The driver electronics at the rear of a robot joint need a cover against fingers and knocks. Dealers take it off for repairs. Heights are from its seat, a flat ring 74 mm outside and 66 mm inside.
- Inside the ring is a well 66 mm across, which can centre the cover.
- Six M2 threads on a 70 mm circle, 4.6 mm deep, evenly spaced.
- The round board is 62 mm across, its top at 4 mm. Midway between two screws a tab 22.4 mm wide reaches 33 mm from the axis.
- On the tab sit two sockets, up to 9.2 mm high. Their plugs go in from the side with the cover on.
- The robot's bracket surrounds the cover with a 76 mm opening.
- Height: 20 mm at most.
- Dry rooms, so no seal.
- 600 a year.

For 600 a year I turn a cup from 6061-T6 bar, 74 mm across, which leaves 1 mm to the bracket all round. It is 12.5 mm high with a 1.5 mm roof, so the tallest socket has 1.8 mm above it.

The screws need a thick wall, the rest doesn't. The bore is 64 mm, and between the six screws the wall is milled down to 1.5 mm, which takes out weight. Under each screw boss a toe 1 mm deep, 65.8 mm across over all six, centres the cover in the well.

Notches 4 mm deep sink the screw heads below the roof. M2 × 12 screws then reach 3.5 mm into their threads.

A window 24 mm wide and 10 mm high, open at the rim, passes the board's tab with 0.8 mm at each side, so the cover lifts straight off. Above it the outside has a small flat, 0.6 mm deep.

CAD program (build123d, mm):

```python
"""Cover. Its origin is the rim. Six toes under the screw bosses centre it in the well inside its seat."""

import math
from build123d import *

EDGE = 0.3  # broken edges and lead-ins
CLEARANCE = {2: 2.2, 2.5: 2.7, 3: 3.2}  # ISO 273 fine
COVER_SCREW = (2, 12)
SEAT_D = 74
WELL_D = 66
COVER_D, COVER_H, COVER_EDGE = SEAT_D, 12.5, 0.8
COVER_WALL, COVER_BORE, COVER_TOE, COVER_TOE_D = 1.5, 64, 1, WELL_D - 0.2
COVER_PCD, COVER_SCREWS = 70, 6
COVER_NOTCH_W, COVER_NOTCH_H = 4.2, 4
SCALLOP_W, BOSS_ANGLE = 8, 11  # the wall is milled thin between the screws
PLUG_WINDOW_W, PLUG_WINDOW_H = 24, 10
COVER_FLAT = 0.6  # over the window
UP = (Align.CENTER, Align.CENTER, Align.MIN)


def chamfered(corners):
    """The points of a section, with its chamfers cut."""
    points = []
    for k, corner in enumerate(corners):
        here = corner[:2]
        if len(corner) == 2:
            points.append(here)
            continue
        for other in (corners[k - 1][:2], corners[(k + 1) % len(corners)][:2]):
            share = corner[2] / math.dist(here, other)
            points.append(tuple(a + (b - a) * share for a, b in zip(here, other)))
    return points


def section(corners):
    with BuildSketch(Plane.XZ, mode=Mode.PRIVATE) as sketch:
        Polygon(*chamfered(corners), align=None)
    return sketch.sketch


def notch(width, reach):
    """A round-ended notch from the origin out along +x."""
    with BuildSketch(mode=Mode.PRIVATE) as sketch:
        SlotCenterPoint((reach / 2, 0), (0, 0), width)
    return sketch.sketch


outside, toe, roof = COVER_D / 2, COVER_TOE_D / 2, COVER_H - COVER_WALL
with BuildPart() as cover:
    revolve(section([(0, roof), (COVER_BORE / 2, roof), (COVER_BORE / 2, -COVER_TOE), (toe, -COVER_TOE, EDGE), (toe, 0), (outside, 0, EDGE), (outside, COVER_H, COVER_EDGE), (0, COVER_H)]), Axis.Z)
    with BuildSketch(Plane.XY.offset(-COVER_TOE)):
        with PolarLocations(0, COVER_SCREWS):
            SlotArc(Edge.make_circle(outside - COVER_WALL - SCALLOP_W / 2, Plane.XY, BOSS_ANGLE, 360 / COVER_SCREWS - BOSS_ANGLE), SCALLOP_W)
    extrude(amount=COVER_TOE + roof, mode=Mode.SUBTRACT)
    with Locations((0, -outside, -COVER_TOE)):
        Box(PLUG_WINDOW_W, 2 * SCALLOP_W, COVER_TOE + PLUG_WINDOW_H, align=UP, mode=Mode.SUBTRACT)
        Box(PLUG_WINDOW_W, 2 * COVER_FLAT, COVER_TOE + COVER_H, align=UP, mode=Mode.SUBTRACT)
    with BuildSketch(Plane.XY.offset(COVER_H)):
        with PolarLocations(COVER_PCD / 2, COVER_SCREWS):
            add(notch(COVER_NOTCH_W, COVER_NOTCH_W))
    extrude(amount=-COVER_NOTCH_H, mode=Mode.SUBTRACT)
    with PolarLocations(COVER_PCD / 2, COVER_SCREWS):
        Hole(CLEARANCE[COVER_SCREW[0]] / 2)

result = cover.part
```
